This hollow shaft turns a robot's welding torch, and the torch cable runs through it in a 34 mm sleeve. Along its axis, in mm from the wrist's centre: the sleeve's collar stops at 29, a 40 × 52 × 7 lip seal sits from 33 to 40, and a crossed roller bearing 50 × 66 × 8 from 68 to 76. A tool flange with a 50 bore fits the end at 79, with six M4 and a 4 mm dowel on a 42 circle. A 17-tooth pinion of module 0.8, 40.8 off the axis, drives it five times slower, and lies from 45 to 56. The chamber is 73 in diameter up to 57, and 61 beyond. It works at 3 N·m and peaks at 9; play at the teeth must be settable to 0.03. Make 1,200 a year.

The ratio and the centre distance give 85 teeth on a 68 pitch circle, too big for a separate gear on so short a shaft, so wheel and spindle are one piece. The teeth are 9 wide, inside the pinion's 11.

At the 9 N·m peak the tooth force is 9 / 0.034 = 265 N, about 80 MPa in bending and an estimated 670 on the flanks, where 42CrMo4 at 30 HRC bears 760. Hardening such a thin ring would warp it, and the play would be lost. I turn it from tube, grind the 40 seal track and the 50 bearing seat, and hob the teeth last, true to those journals.

The bore is 34 throughout. A 55 shoulder stops the bearing at 68 and clears the 61 chamber. At the front the wall is 8, so the M4 threads on the 42 circle keep 2 mm of steel on either side. That is the thinnest spot and sets the screw size.

The model, in FreeCAD:

```python
"""J6 spindle."""

import math
import FreeCAD as App
import Part
from FreeCAD import Vector


def polar(radius, angle):
    return radius * math.cos(math.radians(angle)), radius * math.sin(math.radians(angle))


def ring(pcd, count, start=0):
    return [polar(pcd / 2, start + k * 360 / count) for k in range(count)]


LEAD_IN = 0.3  # thin tubes take a smaller lead-in
REAMED = 0.1  # a side
DOWEL = (4, 10)
RUN_OUT = 2.5  # pitches drilled beyond a thread
PITCH = {4: 0.7}
TAP_DRILL = {4: 3.3}
SPUR_THINNED = 0.02
J6_WHEEL = (0.8, 85, 46, 55, SPUR_THINNED)  # module, teeth, start, end, backlash
# rows of (diameter, from, to)
J6_SPINDLE_OUTSIDE = ((40, 29, 46), (69.6, 46, 55), (55, 55, 68), (50, 68, 79))
J6_SPINDLE_INSIDE = ((34, 29, 79),)
FLANGE = 79
FLANGE_SCREWS = ring(42, 6)
FLANGE_DOWEL = ring(42, 1, 30)

ORIGIN = Vector(0, 0, 0)
AXIS = Vector(0, 0, 1)


def section(points):
    """A face in the XZ plane from points (radius, z)."""
    corners = [Vector(r, 0, z) for r, z in points]
    return Part.Face(Part.makePolygon(corners + corners[:1]))


def contour(rows, side):
    """Points (radius, z) along turned steps, outside (1) or inside (-1), with a lead-in on each edge that stands out."""
    line = []
    for k, (diameter, start, end) in enumerate(rows):
        r = diameter / 2
        for z, other, way in ((start, k - 1, 1), (end, k + 1, -1)):
            if not 0 <= other < len(rows) or side * (diameter - rows[other][0]) > 0:
                line += [(r - side * LEAD_IN, z), (r, z + way * LEAD_IN)][::way]
            else:
                line.append((r, z))
    return line


def half_section():
    outer = contour(J6_SPINDLE_OUTSIDE, 1)
    inner = contour(J6_SPINDLE_INSIDE, -1)
    return section(outer + inner[::-1])


def thread_cutter(size, depth):
    """What a tapped hole takes away, with the face at z = 0."""
    r, core = size / 2, TAP_DRILL[size] / 2
    drilled = depth + RUN_OUT * PITCH[size]
    tip = drilled + core * math.tan(math.radians(20))
    line = [(0, 0), (r, 0), (r, -depth), (core, -depth), (core, -drilled), (0, -tip)]
    return section(line).revolve(ORIGIN, AXIS, 360)


def dowel_cutter(size, depth):
    """What a dowel hole takes away, with the face at z = 0."""
    r = size / 2
    line = [(0, 0), (r, 0), (r, -depth), (r - REAMED, -depth), (r - REAMED, -depth - 1), (0, -depth - 1)]
    return section(line).revolve(ORIGIN, AXIS, 360)


def flank(module, teeth, backlash, count=5):
    """Radius and half angle of an involute tooth of 20 degrees, from root to tip."""
    pitch = module * teeth / 2
    base, root, tip = pitch * math.cos(math.radians(20)), pitch - 1.25 * module, pitch + module

    def involute(r):
        a = math.acos(base / r)
        return math.tan(a) - a

    radii = [root + (tip - root) * k / (count - 1) for k in range(count)]
    return [(r, math.degrees((math.pi * module / 2 - backlash) / (2 * pitch) + involute(pitch) - involute(r))) for r in radii]


def tooth_gaps(gear):
    """The gaps of a spur gear that has a tooth on +x."""
    module, teeth, start, end, backlash = gear
    side = [Vector(*polar(r, half - 180 / teeth), start) for r, half in flank(module, teeth, backlash)]
    other = [Vector(p.x, -p.y, start) for p in side]
    beyond = Vector(side[-1].x + module, 0, start)
    curves = []
    for line in (side, other):
        curve = Part.BSplineCurve()
        curve.interpolate(line)
        curves.append(curve.toShape())
    edges = [
        curves[0],
        Part.makeLine(side[-1], beyond),
        Part.makeLine(beyond, other[-1]),
        curves[1],
        Part.makeLine(other[0], side[0]),
    ]
    gap = Part.Face(Part.Wire(edges)).extrude(Vector(0, 0, end - start))
    return [gap.rotated(ORIGIN, AXIS, (k + 0.5) * 360 / teeth) for k in range(teeth)]


# The seam of the turned faces lies in a tooth gap
spindle = half_section().rotated(ORIGIN, AXIS, 180 / J6_WHEEL[1]).revolve(ORIGIN, AXIS, 360)

screw = thread_cutter(4, 12)
dowel = dowel_cutter(DOWEL[0], 5)
holes = [screw.translated(Vector(x, y, FLANGE)) for x, y in FLANGE_SCREWS]
holes += [dowel.translated(Vector(x, y, FLANGE)) for x, y in FLANGE_DOWEL]
spindle = spindle.cut(holes)
spindle = spindle.cut(tooth_gaps(J6_WHEEL))

result = spindle
Part.show(result)
```
